Around the foot of a finned pump we need four clamping pieces, so 4,800 a year. Each sits on a flat steel plate, which is the datum, under an M5 screw 50 mm from the pump's axis. The screw is 25 mm long, has a lock washer 9.2 mm outside, and pulls with about 3 kN. Below the piece it still passes 6.6 mm of plate, spacer and sheet before it reaches a nut 2.9 mm deep.

The pump's outside is at radius 44. Facing each screw is a gap between two fins, open down to radius 33. At 11.5 mm above the plate it is 4.5 mm wide at radius 39 and 5.3 mm at radius 44; lower down it is slightly wider. Use it to keep the pump from turning. The pieces are in plain view beside the pump, so they should look tidy.

The piece is a block with a tongue. The block is 14 mm wide and gives the washer a full seat; the tongue reaches 5 mm in between the fins, to radius 39. It tapers from 4.8 to 4 mm like the gap, which leaves about 0.25 mm a side at the tightest height. The block itself stops 0.2 mm short of the fins.

Height follows from the screw. Of its 25 mm, 6.6 go below the piece, 1.2 to the washer and 2.9 to the nut. At 11.5 mm high, the screw fills the nut and comes out by 2.8 mm.

The outline is the same all the way up, so it is sawn from a 6063-T6 extrusion and drilled Ø5.5, with no milling. Under the washer, 3,000 N on 43 mm² is 70 MPa, well below yield. The outer corners are bevelled and rounded, and the piece is anodised black.

CAD program (build123d, mm):

```python
"""Post."""

from build123d import *

POST_R = 50
POST_W = 14
POST_H = 11.5
BODY_R = 44
POST_HALF = [(BODY_R - POST_R - 5, 2, 0.5), (BODY_R - POST_R + 0.2, 2.4, 0.4), (BODY_R - POST_R + 0.2, POST_W / 2, 0.5),
             (3, POST_W / 2, 1), (7, 3, 1)]
POST = POST_HALF + [(x, -y, r) for x, y, r in reversed(POST_HALF)]


def section(corners):
    with BuildSketch() as outline:
        Polygon(*[corner[:2] for corner in corners], align=None)
        for x, y, r in corners:
            fillet(outline.vertices().sort_by_distance((x, y, 0))[0], r)
    return outline.sketch


with BuildPart() as post:
    extrude(section(POST), POST_H, dir=(0, 0, 1))
    Hole(2.75)

result = post.part
```
